Design the running wheel of a pool cleaner. It isn't driven; a water jet pushes the cleaner along at 0.3 m/s over a soft liner with folds up to 5 mm high.

The wheel turns on a plastic pin 6.9 mm in diameter, whose axis is 24.5 mm above the pool floor. Measured from the wheel's middle plane, the fork's cheeks stand 12.15 mm to each side at the axle. The fork's crown passes 31.5 mm above the axis.

Under water all the wheels together carry only 4 N. The worst load comes on land, when the cleaner is set down full: up to 38 N on one wheel. Water and fine sand reach every surface, and nobody will ever grease it. We need 200,000 a year, four per cleaner.

Sand, not load, governs this bearing. The bore widens from its middle to both ends and the tyre's ridge stands 6.7 mm to one side, so the wheel leans until one half of the bore, 11.85 mm long, lies on the pin. Even 38 N on land gives a mean of only 38 / (6.9 × 11.85) = 0.46 MPa there, so a plain wet bore in PP is enough. It is 7.25 mm in the middle and opens to 7.5 mm at the ends; that play lets grit out and gives the mould's core pins their draft.

The hub is 23.7 mm long, leaving 0.3 mm to each cheek. It stands 1.15 mm proud of the drum at both ends, so only the small hub can rub on the fork.

An 8 mm wide tyre, 49 mm across, stands at one side of a 39 mm drum, with its edges rounded for the liner. A groove under the tyre keeps it below 3 mm thick; solid plastic down to the drum's bore would be 7 mm and would sink. Six 2 mm spokes join drum and hub. The mould parts at the tyre's ridge and needs no slides.

CAD program (FreeCAD, mm):

```python
"""Wheel. Axis along z. The tyre stands at one side of the drum."""

import math
import FreeCAD as App
import Part
from FreeCAD import Vector

RIB_DRAFT = 0.6
WHEEL_R, DRUM_R, WHEEL_HALF, TYRE_W, SPOKES = 24.5, 19.5, 10.7, 8, 6
AXLE_D = 7
FORK_IN = 12.1
AXIS_Z = Vector(0, 0, 1)


def tan(angle):
    return math.tan(math.radians(angle))


def about_z(shape, angles):
    return [shape.rotated(Vector(0, 0, 0), AXIS_Z, angle) for angle in angles]


def section(*points):
    """Points in radius and height."""
    return [Vector(r, 0, z) for r, z in points]


def oblong(x0, x1, y0, y1, z):
    return Part.makePolygon([Vector(x0, y0, z), Vector(x1, y0, z), Vector(x1, y1, z), Vector(x0, y1, z), Vector(x0, y0, z)])


def tapered(x0, x1, y0, y1, z0, z1, draft=RIB_DRAFT):
    """The oblong at height z0, drawn to z1 and narrowing by the draft."""
    inset = abs(z1 - z0) * tan(draft)
    return Part.makeLoft([oblong(x0, x1, y0, y1, z0), oblong(x0 + inset, x1 - inset, y0 + inset, y1 - inset, z1)], True, True)


def peg(d, z0, z1, draft=RIB_DRAFT):
    """A round boss or hole, d across at z0 and narrowing toward z1."""
    height = abs(z1 - z0)
    return Part.makeCone(d / 2, d / 2 - height * tan(draft), height, Vector(0, 0, z0), Vector(0, 0, z1 - z0))


near, far, ridge = WHEEL_HALF, WHEEL_HALF - TYRE_W, WHEEL_HALF - TYRE_W / 2
bore = DRUM_R - 2.2

tread = [
    Part.Arc(*section((WHEEL_R - 1.6, near), (WHEEL_R - 0.5, near - 1.6), (WHEEL_R, ridge))).toShape(),
    Part.Arc(*section((WHEEL_R, ridge), (WHEEL_R - 0.3, far + 1.8), (WHEEL_R - 1.1, far))).toShape(),
]
drum = Part.makePolygon(section(
    (WHEEL_R - 1.1, far), (WHEEL_R - 2.7, far), (WHEEL_R - 3, near - 2.2), (DRUM_R + 0.2, near - 2.2),
    (DRUM_R - 0.1, 1 - near), (DRUM_R - 0.8, -near), (bore + 0.25, -near),
    (bore, ridge), (bore + 0.3, near), (WHEEL_R - 1.6, near)))
wheel = Part.Face(Part.Wire(tread + drum.Edges)).revolve(Vector(0, 0, 0), AXIS_Z, 360)

hub = [peg(AXLE_D + 4.6, ridge, FORK_IN - 0.25), peg(AXLE_D + 4.6, ridge, 0.25 - FORK_IN)]
spokes = about_z(tapered(4, bore + 1, -1, 1, ridge, 4 - near), range(0, 360, 360 // SPOKES))
wheel = wheel.multiFuse(hub + spokes).removeSplitter()
for end in (-FORK_IN, FORK_IN):
    wheel = wheel.cut(peg(AXLE_D + 0.5, end, 0))

result = wheel
Part.show(result)
```
